- Side of the carriage that runs up a truck's mast and carries a reaching scissors linkage. One drawing serves left and right: 600 a year.
- Positions are (x to the rear, z up), in mm, from the lowest mast roller's axis.
- Mast rollers, 119.4 across, on studs with 21.8 spigots at (0, 0), (0, 500) and (0, 990). The outer ones bear 20 kN each.
- Outside, the linkage's lower roller runs between bars at x -80 to -60 and 60 to 80, z 10 to 435. Reached out, it presses with 30 kN at z 404. Its top pivot shares the top roller's axis, and stands on a 25 mm doubler welded to the plate's outside.
- A reach cylinder's stud, with the same spigot, sits at (105, 960).
- Three cross ties join the front edge at x -105.
- The lift chain's lug sits at x 131 to 167, z 243 to 315. A valve takes M8 screws at (122, 385) and (158, 465).

Everything here lies in one plane, so the part is a flat plate, laser cut from 20 mm S355. Its outline follows the loads. A spine 190 mm wide runs the whole height, from the ties' straight front edge to just behind the track bars, with a 5 mm ledge for their weld.

Two ears stand out to the rear. The lower one reaches x 168 and takes chain lug and valve. The upper one reaches x 130, for the cylinder's stud. Rounded corners lead back into the spine.

With the forks out, the bottom roller bends the plate by 20 kN x 0.404 m = 8.1 kN·m at the linkage's roller. Where the spine narrows again above the lower ear, about 6.5 kN·m is left, or 54 MPa.

Four 22 mm holes, reamed, place the studs for welding. The valve's M8 threads are in the plate.

The model, in FreeCAD:

```python
"""Carriage side, drawn flat from the truck's datum: x to the rear, y up. The lowest mast roller's axis is at (360, 440)."""

import math

import FreeCAD as App
import Part
from FreeCAD import Vector

STAGE_X = (415, 401, 360)
PILOT = 22
SIDE_T = 20
CARRIAGE_X = 255
CARRIAGE_ROLLER_Z = (440, 940, 1430)
REAR_LINE = STAGE_X[2]
FRAME_TOP = 1500
REACH_BASE = (465, 1400)
CARRIAGE_VALVE = (500, 865)


def contour(*corners):
    """A face through corners (u, v), or (u, v, radius) where they are rounded."""
    points = [Vector(corner[0], corner[1], 0) for corner in corners]
    arcs, ends = [], []
    for i, corner in enumerate(corners):
        point = points[i]
        if len(corner) == 2:
            arcs.append(None)
            ends.append((point, point))
            continue
        radius = corner[2]
        back = (points[i - 1] - point).normalize()
        ahead = (points[(i + 1) % len(points)] - point).normalize()
        half = back.getAngle(ahead) / 2
        start = point + back * (radius / math.tan(half))
        end = point + ahead * (radius / math.tan(half))
        middle = point + (back + ahead).normalize() * (radius / math.sin(half) - radius)
        arcs.append(Part.Arc(start, middle, end).toShape())
        ends.append((start, end))
    edges = []
    for i, arc in enumerate(arcs):
        if arc:
            edges.append(arc)
        edges.append(Part.LineSegment(ends[i][1], ends[(i + 1) % len(ends)][0]).toShape())
    return Part.Face(Part.Wire(edges))


def holes(d, *places):
    return [Part.makeCylinder(d / 2, SIDE_T, Vector(x, y, 0)) for x, y in places]


def around(centre, offsets):
    return [(centre[0] + du, centre[1] + dv) for du, dv in offsets]


VALVE_SCREWS = ((-18, -40), (18, 40))

rear, tail, bottom = REAR_LINE + 85, 528, CARRIAGE_ROLLER_Z[0] - 85
plate = contour((CARRIAGE_X, bottom, 20), (rear, bottom, 20), (rear, 655, 20), (tail, 675), (tail, 930, 15), (rear, 1010, 40), (rear, 1290, 40), (REACH_BASE[0] + 25, 1360, 30),
                (REACH_BASE[0] + 25, 1440, 30), (rear - 20, FRAME_TOP, 30), (CARRIAGE_X, FRAME_TOP)).extrude(Vector(0, 0, SIDE_T))
plate = plate.cut(holes(PILOT, REACH_BASE, *((REAR_LINE, z) for z in CARRIAGE_ROLLER_Z)))
plate = plate.cut(holes(8, *around(CARRIAGE_VALVE, VALVE_SCREWS)))

result = plate
Part.show(result)
```
